This part is the lever of a clamp that holds workpieces on a machine table. A bolt pulls it down between the work and a support screw. Distances run from the tip that lies on the work, heights from the underside.

- Work: under the first few millimetres from the tip.
- Bolt: 12 mm, upright, free to stand anywhere from 27 to 55 mm. Its 35 mm flat washer presses on top; the bolt's length leaves 24 mm at most below the washer.
- Support screw: M12 x 1.75, upright at 88 mm, entering from below. Its 20 mm collar must seat on the underside, though the first 2.5 mm of stem above the collar lacks full thread.
- Loads: bolt 20 kN; up to 13.9 kN at the tip and 12.5 kN at the screw. Margin on yield 1.5.
- Room: 45 mm wide; in the first 5 mm, 22 mm wide and 16 mm high.
- Coolant and chips.
- 8,000 a year, in a shop without a forging press.

Bending sets the section. It peaks with the bolt at 44 mm, halfway to the screw: 20,000 x 44 x 44 / 88 = 440,000 N mm. A 40 x 20 mm bar with a 14 mm slot keeps two 13 mm cheeks, and 440,000 / (26 x 20² / 6) = 254 MPa. C45, quenched and tempered, yields at 430 MPa or more, a margin of 1.7.

Bright flat bar already has this section, so the strap is sawn to 100 mm and only its features are milled. The slot runs from 21 to 61 mm, which lets the bolt's axis travel from 27 to 55 mm. Side tapers and a 31° bevel bring the nose to 19.5 mm wide and 14.5 mm high at 5 mm from the tip.

At the heel, a 13 mm counterbore 3 mm deep swallows the screw's incomplete thread so that the collar seats. About 16 mm of thread remains above it, with 6 mm of metal behind. Top and bottom edges are broken 0.3 mm for the paint that keeps coolant off.

The model, in CadQuery:

```python
"""Strap."""

from math import radians, tan
import cadquery as cq

THREAD_D = 12
COUNTERSINK_D = 12.8
STRAP_L, STRAP_W, STRAP_H = 100, 40, 20
TIP_W, TIP_H, TIP_R = 14, 11.5, 2
TAPER_L = 23.5
BEVEL_ANGLE = 31
BEVEL_L = (STRAP_H - TIP_H) / tan(radians(BEVEL_ANGLE))
SLOT_L, SLOT_W = 40, 14
SLOT_START = 21
SLOT_X = SLOT_START + SLOT_L / 2
HEEL_X = 88
RELIEF_D, RELIEF_H, RELIEF_POINT = 13, 3, 140  # clears the support screw's run-out, so that its collar seats
RELIEF_TIP = RELIEF_H + RELIEF_D / 2 / tan(radians(RELIEF_POINT / 2))
EDGE_BREAK = 0.3

plan = [
    (0, -TIP_W / 2),
    (TAPER_L, -STRAP_W / 2),
    (STRAP_L, -STRAP_W / 2),
    (STRAP_L, STRAP_W / 2),
    (TAPER_L, STRAP_W / 2),
    (0, TIP_W / 2),
]
strap = (
    cq.Workplane("XY")
    .polyline(plan)
    .close()
    .extrude(STRAP_H)  # flat underside
    .edges("|Z")
    .edges("<X")
    .fillet(TIP_R)
    .faces(">Z")
    .workplane(origin=(SLOT_X, 0, STRAP_H))
    .slot2D(SLOT_L, SLOT_W)
    .cutThruAll()
)

# drilled relief under the heel
relief = (
    cq.Workplane("XZ")
    .polyline([(HEEL_X, 0), (HEEL_X + RELIEF_D / 2, 0), (HEEL_X + RELIEF_D / 2, RELIEF_H), (HEEL_X, RELIEF_TIP)])
    .close()
    .revolve(360, (HEEL_X, 0), (HEEL_X, 1))
)
strap = strap.cut(relief).faces("|Z").edges().chamfer(EDGE_BREAK)

# bevel of the nose
bevel = (
    cq.Workplane("XZ")
    .polyline([(0, TIP_H), (BEVEL_L, STRAP_H), (0, STRAP_H)])
    .close()
    .extrude(STRAP_W / 2, both=True)
)
strap = strap.cut(bevel)

# heel thread
result = (
    strap.faces(">Z")
    .workplane(origin=(HEEL_X, 0, STRAP_H))
    .cskHole(THREAD_D, COUNTERSINK_D, 90)
)
```
